This shaft carries a gear wheel inside a mower's gearbox and the track's sprocket outside it. Positions run outward from the frame plate's inner face.

- Ball bearing, 15 mm bore: -54 to -43.
- Gear wheel, 22 mm bore with 6 mm keyway: -26 to -8, then a 2 mm ring.
- Ball bearing, 20 mm bore: -6 to 6.
- Seal lip for 20 mm: within 10 to 17.
- Sprocket hub, 18 mm bore with 6 mm keyway: 60 to 103, with a 1.5 mm ring before it and 3 mm of rings after it.
- Self-aligning bearing, 15 mm bore: 106 to 120, clamped with the sprocket from the outer end.
- The wheel and both outer bearings go on from the outer end.
- Peak torque 96 N m; sprocket pull 1,050 N at 93.
- Needed: 600 a year.

Since the parts go on from outside, the diameters step down that way: a 27 mm collar, then 22, 20, 18 and 15. The inner bearing has its own 15 mm seat behind the collar.

Torque sizes the sprocket's seat. With the 3.5 mm key seat taken off, about 14.5 mm of the 18 remains, and 96 N m gives some 160 N/mm². That calls for heat-treated 42CrMo4 bar. The gear wheel sits with 0.03 mm of press, and its key is a safeguard.

The outer end stops at 119.5, half a millimetre inside the bearing's face. An M8 screw can then clamp bearing, rings and hub against the shoulder at 58.5. Its drilling ends about where the sprocket's key seat begins, so the two don't weaken the same section.

The shaft is turned, with the long end on a centre, and the key seats are milled. Journals and seal track are ground.

The part in CadQuery (millimetres):

```python
"""Output shaft."""

import math
import cadquery as cq

PRESS, GEAR_PRESS = 0.01, 0.03  # k5 journals, h6 axles and N7 hubs; gear wheels and drive pins
BEARINGS = {"6001": (12, 28, 8, 17.1), "6004": (20, 42, 12, 27), "6202": (15, 35, 11, 21.4), "2202": (15, 35, 14, 21.4)}  # bore, outside, width, inner ring
FRAME_X = 302  # inner face of a side plate
TRACK_X = 395
TAP_RUN_OUT = 4
SPROCKET_BORE = 18
SPROCKET_HUB = (-33, 10)
CASE_FLOOR = -6
LID_BEARING = -43
OUT_WHEEL_Z = (-26, -8)
OUT_SEAT = 22
HUB_RING = (SPROCKET_BORE, 25, 1.5)
END_RING = (15, 21, 1.5)
HUB_Z = [TRACK_X - FRAME_X + z for z in SPROCKET_HUB]
OUTER_BEARING = HUB_Z[1] + 2 * END_RING[2]
SHAFT_END = OUTER_BEARING + BEARINGS["2202"][2] - 0.5
OUT_KEYS = [(OUT_SEAT, 6, 14, -17.5), (SPROCKET_BORE, 6, 36, 80)]  # seat, width, length, middle
KEY_DEPTH = {5: 3, 6: 3.5, 4.76: 2.7}  # DIN 6885, and the 3/16 inch key


def turned(*profile):
    """A piece turned about z, from the corners (diameter, z) of its half section."""
    return cq.Workplane("XZ").polyline([(d / 2, z) for d, z in profile]).close().revolve(360, (0, 0), (0, 1))


def key_seat(d, width, length, middle):
    """A round-ended key seat on the +x side of a shaft along z, cut outwards from its floor."""
    floor = d / 2 - KEY_DEPTH[width]
    return cq.Workplane("YZ", origin=(floor, 0, middle)).slot2D(length, width, 90).extrude(10)


def tapped_end(d, z, depth, run_out=TAP_RUN_OUT):
    """A blind tapped hole on the axis from the face at z, with the drilling beyond its thread."""
    way, core = math.copysign(1, depth), d - {6: 1, 8: 1.2, 10: 1.5}[d]
    return turned((0, z), (d, z), (d, z + depth), (core, z + depth), (core, z + depth + run_out * way), (0, z + depth + (run_out + 0.3 * core) * way))


SHAFT_START, SEAT_SHOULDER, HUB_SHOULDER = LID_BEARING - BEARINGS["6202"][2], OUT_WHEEL_Z[1] - 0.2, HUB_Z[0] - HUB_RING[2]
SHAFT_INNER = [(14, SHAFT_START), (15 + PRESS, SHAFT_START + 0.5), (15 + PRESS, LID_BEARING), (21, LID_BEARING), (21, LID_BEARING + 1), (27, LID_BEARING + 4)]
SHAFT_OUTER = [(14, SHAFT_END), (15 + PRESS, SHAFT_END - 0.5), (15 + PRESS, HUB_Z[1] - 0.5), (SPROCKET_BORE - 1, HUB_Z[1] - 0.5), (SPROCKET_BORE - 0.03, HUB_Z[1] - 1), (SPROCKET_BORE - 0.03, HUB_SHOULDER),
               (19.4, HUB_SHOULDER), (19.95, HUB_SHOULDER - 1), (19.95, CASE_FLOOR + 13), (20 + PRESS, CASE_FLOOR + 12), (20 + PRESS, SEAT_SHOULDER),
               (OUT_SEAT - 0.6, SEAT_SHOULDER), (OUT_SEAT + GEAR_PRESS, SEAT_SHOULDER - 0.5), (OUT_SEAT + GEAR_PRESS, OUT_WHEEL_Z[0]), (SHAFT_INNER[-1][0], OUT_WHEEL_Z[0])]
SHAFT_TAP = 15.5  # M8; the hole ends short of the sprocket's key seat

shaft = turned((0, SHAFT_END), *SHAFT_OUTER, *SHAFT_INNER[::-1], (0, SHAFT_START))
shaft = shaft.cut(tapped_end(8, SHAFT_END, -SHAFT_TAP))
for seat in OUT_KEYS:
    shaft = shaft.cut(key_seat(*seat))

result = shaft
```
